Welding current of 350 A at 60 percent duty has to leave a slowly turning plate through a sliding contact, and this is its stationary half, at 80 a year. From the rubbing face of the bronze disc that turns with the plate, and on its axis: the disc's screw recesses leave only the middle 47 mm smooth, an insulating guide with a 16 mm bore ends 75 mm back, a steel plate with a wide opening ends at 87 mm, and a cable lug for M8 must be bolted on behind that. A spring of 24 mm outside and 19 mm inside diameter, seated 44 mm back, should work at 30 mm length, and a 5 mm pin 18 mm off the axis, running in the guide, stops the contact from turning.

Copper on bronze slides well at such a slow speed and carries the current with little heat. I turn head and stem from one copper bar, so there is no joint to warm up.

The head is 46 mm across, just inside the disc's smooth middle. Less its chamfer it rubs on 1,520 mm², or 0.2 A/mm². It is 14 mm thick, which leaves the spring its 30 mm, and a pressed pin gets a 10 mm deep hole in its back. The rim of the rubbing face is chamfered by 1 mm, so it won't scrape.

The stem is 15.9 mm, to slide in the 16 mm bore and inside the spring. Where the M8 thread hollows it, about 148 mm² remain, and 350 A makes 2.4 A/mm². Its end stands 92 mm from the rubbing face, 5 mm clear of the steel plate, so the lug can be bolted flat on it.

CAD program (CadQuery, mm):

```python
"""Contact shoe."""

import math
import cadquery as cq

PIN_FIT = 0.02
FLANGE_POCKET = 32
DISC_T = 12
SHOE_D = 46
SHOE_T = 14
STEM_D = 16
STEM_END = 136
SHOE_PIN_R = 18
SHOE_PIN_D = 5
SHOE_PIN_SUNK = 9
SHOE_Z = FLANGE_POCKET + DISC_T
PITCH = {3: 0.5, 4: 0.7, 5: 0.8, 6: 1, 8: 1.25, 10: 1.5, 12: 1.75, 16: 2}
CORE = {3: 2.5, 4: 3.3, 5: 4.2, 6: 5, 8: 6.8, 10: 8.5, 12: 10.2, 16: 14}
DRILL_PAST = 4  # pitches of core hole under a blind thread
POINT = 140


def spin(points, at=(0, 0, 0)):
    """Revolves corners (radius, z) about z."""
    return cq.Workplane("XZ", origin=at).polyline(points).close().revolve(360, (0, 0, 0), (0, 1, 0))


def point_of(d, angle=POINT):
    return d / 2 / math.tan(math.radians(angle / 2))


def blind_thread(at, m, depth):
    end = depth + DRILL_PAST * PITCH[m]
    return spin([(0, 0), (m / 2, 0), (m / 2, -depth), (CORE[m] / 2, -depth), (CORE[m] / 2, -end), (0, -end - point_of(CORE[m]))], at)


SHOE_L, SHOE_THREAD_L = STEM_END - SHOE_Z, 16
SHOE = [(0, 0), (SHOE_D / 2 - 1, 0), (SHOE_D / 2, 1), (SHOE_D / 2, SHOE_T), ((STEM_D - 0.1) / 2, SHOE_T), ((STEM_D - 0.1) / 2, SHOE_L - 0.5), ((STEM_D - 0.1) / 2 - 0.5, SHOE_L), (0, SHOE_L)]

r, depth = (SHOE_PIN_D - PIN_FIT) / 2, SHOE_PIN_SUNK + 1
pin_hole = spin([(0, 0), (r, 0), (r, -depth), (0, -depth - point_of(SHOE_PIN_D))], (SHOE_PIN_R, 0, SHOE_T))

result = spin(SHOE).cut(blind_thread((0, 0, SHOE_L), 8, SHOE_THREAD_L)).cut(pin_hole)
```
